- A stop that sets the height of a feeder base. Air cylinders press the base's edge up against four of these at each end of the machine.
- Yearly number: 3,200.
- Datum: the vertical face of a welded bar on the machine, at the height of its two M6 threads. These are 20 mm apart, and are drilled once the machine's base is welded and stress relieved.
- The stop face must lie 23 mm below the threads, and all four must be brought to one level although the welded bars are not exact.
- The feeder base's edge comes up 5 mm in front of the bar's face. Side plates standing on the base come within 15 mm of that face.
- Load: up to 560 N upwards on each stop, with no shock. The same stop is met several times a day for years.

Welded bars can't be trusted for pickup height, so the stop has to be a separate piece that can be set. I saw it from bright flat bar, whose drawn faces are good enough to serve as they are. It is a block of 40 x 40 x 12 mm in zinced S235.

At 12 mm thick it reaches 7 mm over the feeder base's edge and stays clear of the side plates. Pressed over 40 x 7 mm, 560 N make 2 MPa, so soft steel will do.

Two 6.6 mm holes leave the M6 screws 0.3 mm of play all round. That is the range in which the four pads are levelled on a gauge before tightening. Friction under the screws then holds the load. The counterbores are 6.5 mm deep, so the heads stay clear of the moving base and 5.5 mm of steel remains under them.

The model, in CadQuery:

```python
"""Datum pad. The dock clamps the feeder base's edges up against four of these, which are set level on a gauge.

z is the height from the floor, and y runs from the middle of the feeder bay towards the bar. The bar's face lies at y = 290, its threads at z = 728.
"""

import cadquery as cq

DOCK_LIFT = 15
DATUM_Y = 290
DATUM_SCREWS = [(-10, 728), (10, 728)]
BANK_Z = (665, 690)
CLEARANCE = {3: 3.4, 4: 4.5, 5: 5.5, 6: 6.6, 8: 9, 16: 16.5}
COUNTERBORE = {3: 6.5, 4: 8.2, 5: 9.5, 6: 11, 8: 15}

low = BANK_Z[1] + DOCK_LIFT
result = (
    cq.Workplane("XY", origin=(0, DATUM_Y - 12, low))
    .box(40, 12, 40, centered=(True, False, False))
    .faces("<Y")
    .workplane(origin=(0, 0, 0))
    .pushPoints(DATUM_SCREWS)
    .cboreHole(CLEARANCE[6], COUNTERBORE[6], 6.5)
)
```
